Rear half of a pool robot's lifting handle, 4,000 a year. Use the handle's own plane: x from its middle, y up from the shell, z forward from the joint between the halves.

The front half is 10 mm deep. Its edge is an arch 300 wide and 84 high, round an opening 236 wide and 57 high. Five 2.9 x 13 screws come from it at (0, 70.5), (±88, 64) and (±133, 21). The feet stand on the shell at y 0. M5 bolts rise there at x ±125 and ±143, z -8, into ISO 7040 lock nuts 8 across flats and up to 6.8 high. In front of each nut, a finger of the front half reaches back to z -3.2.

Between the halves sits a cable eye, its axis at x 128. It has a 13 mm stem leaving upward, a 9 mm neck at y 50 to 52, and below that a hexagon 10.5 across flats. It must neither turn nor pull out.

The lift is 200 N straight up, while the handle leans 36 degrees forward. It is used under water and must not trap air.

A bare hand lifts a dripping robot with this, so I make the half 26 mm deep and round its back by 10 mm. With the front that gives a grip 27 x 36 mm. The wall is 2.5 mm of ASA, which stands sun and chlorine.

The lift splits into 162 N along the legs and 118 N rearward. The second tips each foot about its back face, 18 mm behind the bolts: 118 x 70 / 2 / 18 = 229 N. With 81 N of direct pull that is 310 N a foot, or 155 N a bolt.

Each nut lies in a pocket over a 3 mm floor, between the skin, a rib, a ledge and a roof, and the front half's finger shuts it in. It cannot turn while its bolt is driven from below. The pocket is 7 mm high, which leaves the tallest nuts 0.2 mm of play; with its roof 0.4 mm lower it would be 0.2 mm too low for them. The bolt holes run across the mould's pull, so they are drilled in a jig. A rib enters the eye's neck, and two cheeks hold its hexagon. Four 4 mm holes let the air out.

The model, in FreeCAD:

```python
"""Handle back."""

import math
import FreeCAD as App
import Part
from FreeCAD import Vector

DRAFT = 0.6  # degrees on mouldings
THIN = 2.5  # the handle's wall
PILOT_SMALL = 2.3
CLEAR_M5 = 5.5
BOSS_SMALL = 6.4
BLEED_D = 4
HANDLE_OUTER = [(150, 0), (150, 31), (144, 64), (108, 78), (55, 84), (0, 84)]
HANDLE_INNER = [(118, 0), (118, 21), (113, 42), (90, 52), (45, 57), (0, 57)]
HANDLE_BACK = 26
HANDLE_SCREWS = [(-133, 21), (-88, 64), (0, 70.5), (88, 64), (133, 21)]
HANDLE_FOOT_X = 134
HANDLE_SEAT = 3
NUT_APART, NUT_Z, NUT_ROOF = 18, -8, 10.1
HANDLE_BLEEDS = [(x * s, y) for x, y in ((25, 71), (132, 34)) for s in (1, -1)]
HANDLE_NUTS = [s * HANDLE_FOOT_X + k * NUT_APART / 2 for s in (-1, 1) for k in (-1, 1)]
EYE_X = 128
EYE_ROOT = 50
EYE_STEM = 9
EYE_NOTCH = 24
EYE_KEY = 10.5
EYE_NECK = 13


def lean(length, angle=DRAFT):
    """How far a drafted face moves over a length."""
    return abs(length) * math.tan(math.radians(angle))


def shifted(points, by):
    """A chain of corners moved to its left."""
    moved, n = [], len(points)
    for k, (x, y) in enumerate(points):
        legs = [(points[j], points[j + 1]) for j in (k - 1, k) if 0 <= j < n - 1]
        left = [Vector(a[1] - b[1], b[0] - a[0], 0).normalize() for a, b in legs]
        way = (left[0] + left[-1]) * (by / (1 + left[0].dot(left[-1])))
        moved.append((x + way.x, y + way.y))
    return moved


def curve(points):
    """A smooth cubic curve that the points steer."""
    n = len(points)
    spline = Part.BSplineCurve()
    spline.buildFromPolesMultsKnots(points, [4] + [1] * (n - 4) + [4], list(range(n - 2)), False, 3)
    return spline.toShape()


def mirrored(half):
    return half + [(-x, y) for x, y in half[::-1] if x]


def boss(x, y, d, z0, z1, draft=DRAFT):
    """A round boss, d across at its root z0."""
    return Part.makeCone(d / 2, d / 2 - lean(z1 - z0, draft), abs(z1 - z0), Vector(x, y, z0), Vector(0, 0, z1 - z0))


def pilot(x, y, d, mouth, floor):
    """The cored hole of a tapping screw, d across where the screw grips."""
    return boss(x, y, d + 0.1, mouth, floor, 0.55)


def rib(a, b, t, z0, z1, draft=DRAFT):
    """A rib from a to b, t thick at its root z0."""
    dx, dy = b[0] - a[0], b[1] - a[1]
    u, w, m = math.hypot(dx, dy) / 2, t / 2, lean(z1 - z0, draft)
    wedge = Part.makeWedge(-u, 0, -w, m - w, m - u, u, z1 - z0, w, w - m, u - m)
    # the wedge narrows along y, so stand it up and turn it to run from a to b
    turn = App.Rotation(Vector(0, 0, 1), math.degrees(math.atan2(dy, dx))) * App.Rotation(Vector(1, 0, 0), 90)
    wedge.Placement = App.Placement(Vector((a[0] + b[0]) / 2, (a[1] + b[1]) / 2, z0), turn)
    return wedge


def handle_bar(depth, edge, wall=0):
    """One half of the handle as a solid, or the room inside it."""
    def section(z):
        inset = wall + lean(z, 1.5)
        foot = (HANDLE_SEAT if wall else 0) + lean(z)
        outer, inner = [
            [Vector(x, y if y > 0 else foot, z) for x, y in shifted(mirrored(side), by)]
            for side, by in ((HANDLE_OUTER, inset), (HANDLE_INNER, -inset))
        ]
        return Part.Wire([
            curve(outer),
            Part.makeLine(outer[-1], inner[-1]),
            curve(inner[::-1]),
            Part.makeLine(inner[0], outer[0]),
        ])

    end = depth - math.copysign(wall, depth)
    solid = Part.makeLoft([section(0), section(end)], True, True)
    long_edges = [e for e in solid.Edges if abs(e.CenterOfMass.z - end) < 0.01 and e.Length > 100]
    return solid.makeFillet(edge - wall, long_edges)


EYE_NOTCHES = [(EYE_ROOT, EYE_STEM, 3), (EYE_ROOT + 9, EYE_NECK, EYE_NOTCH - 9)]  # start, diameter and length


def handle_half(depth, edge):
    """Skin, and the seat of the cable eye, that both halves of the handle have."""
    skin = handle_bar(depth, edge).cut(handle_bar(depth, edge, THIN))
    root = depth - math.copysign(1.5, depth)
    ribs = [rib((EYE_X - 7.5, EYE_ROOT + 1.1), (EYE_X + 7.5, EYE_ROOT + 1.1), 2.2, root, 0)]  # enters the cable eye's neck
    for s in (-1, 1):  # cheeks that keep it from turning
        x = EYE_X + s * (EYE_KEY / 2 + 1)
        ribs.append(rib((x, EYE_ROOT - 3), (x, EYE_ROOT + 1), 1.9, root, 0))
    shape = skin.multiFuse(ribs).removeSplitter()
    for y, d, length in EYE_NOTCHES:
        shape = shape.cut(Part.makeCylinder(d / 2, length, Vector(EYE_X, y, 0), Vector(0, 1, 0)))
    return shape


drilled = True

back = 1.5 - HANDLE_BACK
ribs = []  # each pocket holds an M5 nut between the skin, a cheek, a floor and a roof
for x in (-HANDLE_FOOT_X, HANDLE_FOOT_X):
    ribs.append(rib((x - 15, NUT_ROOF + 1), (x + 15, NUT_ROOF + 1), 2.2, back, 0))
    for s in (-1, 1):
        cheek_x = x + s * (NUT_APART / 2 - 5)
        nut_x = x + s * NUT_APART / 2
        ribs.append(rib((cheek_x, 1.5), (cheek_x, NUT_ROOF + 1), 1.9, back, 0))
        ribs.append(rib((nut_x, 1.5), (nut_x, NUT_ROOF + 1), 1.8, back, NUT_Z - 4.8))
pockets = ribs[0].multiFuse(ribs[1:]).removeSplitter()
pockets = pockets.common(handle_bar(-HANDLE_BACK, 10, THIN / 2))

half = handle_half(-HANDLE_BACK, 10)
half = half.fuse(pockets).removeSplitter()
half = half.multiFuse([boss(x, y, BOSS_SMALL + 0.3, back, 0) for x, y in HANDLE_SCREWS]).removeSplitter()

holes = [pilot(x, y, PILOT_SMALL, 0, THIN - HANDLE_BACK) for x, y in HANDLE_SCREWS]
holes += [boss(x, y, BLEED_D, -HANDLE_BACK, THIN - HANDLE_BACK, 1) for x, y in HANDLE_BLEEDS]
if drilled:
    holes += [Part.makeCylinder(CLEAR_M5 / 2, NUT_ROOF + 4, Vector(x, -1, NUT_Z), Vector(0, 1, 0)) for x in HANDLE_NUTS]
for hole in holes:
    half = half.cut(hole)

result = half.removeSplitter()
Part.show(result)
```
